At the undriven end of each conveyor rail, a small wheel has to lead the belt up out of its return run. Take the rail's guiding face as zero, with distances positive away from it.

The wheel runs on one 4 x 13 x 5 ball bearing. An M4 screw clamps its inner ring against a spacer of 7 mm outside diameter and 1.5 mm thickness, so the bearing lies from 1.5 to 6.5. The flat belt is 3 mm wide and 1 mm thick and runs from 0.3 to 3.3. It is endless, made for a running diameter of 36 mm, and stretched on by hand. It wraps 60 degrees of the wheel at a tension of 14 N, so the bearing sees 2 × 14 × sin 30° = 14 N, at about 155 rpm. Two per machine make 400 a year.

With only 14 N to carry, the wheel can be light and short: 6.3 mm long overall, in 6061.

The belt runs on a 36 mm face from 0.2 to 3.5, which leaves 0.2 mm to the rail. The rail keeps the belt in on that side, and a flange of 37.6 mm on the other. At 0.8 mm the flange is lower than the belt is thick, so the belt slips over it by hand.

The bearing is pressed in from the open side, with 0.01 mm of interference, against a lip with a 9 mm hole. That hole clears the 7 mm spacer by 1 mm all round. A 16 mm collar surrounds the part of the bearing that stands out beyond the flange.

Bearing seat, running face and flange can all be cut from one end. The wheel is turned, bored and parted off in one chucking, which keeps the belt face true to the bearing. It is then anodised against wear, with the bearing seat plugged: a layer 0.01 mm thick would close the seat by about 0.01 mm and double the interference.

CAD program (CadQuery, mm):

```python
"""Idler."""

import cadquery as cq

LEAD_IN = 0.5
BED = 3.5
PULLEY_D = 36
IDLER_BEARING = (4, 13, 5)
SHIM_T = 1.5
PULLEY_BOSS = (16, 12)
PRESS = 0.01

IDLER_TOP, IDLER_HOLE = SHIM_T + IDLER_BEARING[2], IDLER_BEARING[1] - 4

idler = (
    cq.Workplane("XY", origin=(0, 0, 0.2))
    .circle(PULLEY_D / 2)
    .extrude(BED - 0.2)
    .faces(">Z")
    .workplane()
    .circle((PULLEY_D + 1.6) / 2)
    .extrude(1)  # the flange stays under the belt's face
    .faces(">Z")
    .workplane()
    .circle(PULLEY_BOSS[0] / 2)
    .extrude(IDLER_TOP - BED - 1)
    .faces(">Z")
    .edges()
    .chamfer(0.2)
)

# A flat-bottomed bore with a lead-in chamfer
idler = (
    idler.faces(">Z")
    .workplane()
    .cboreHole(IDLER_HOLE, IDLER_BEARING[1] - PRESS, IDLER_BEARING[2])
    .faces(">Z")
    .edges(cq.selectors.RadiusNthSelector(0))
    .chamfer(LEAD_IN)
)

result = idler
```
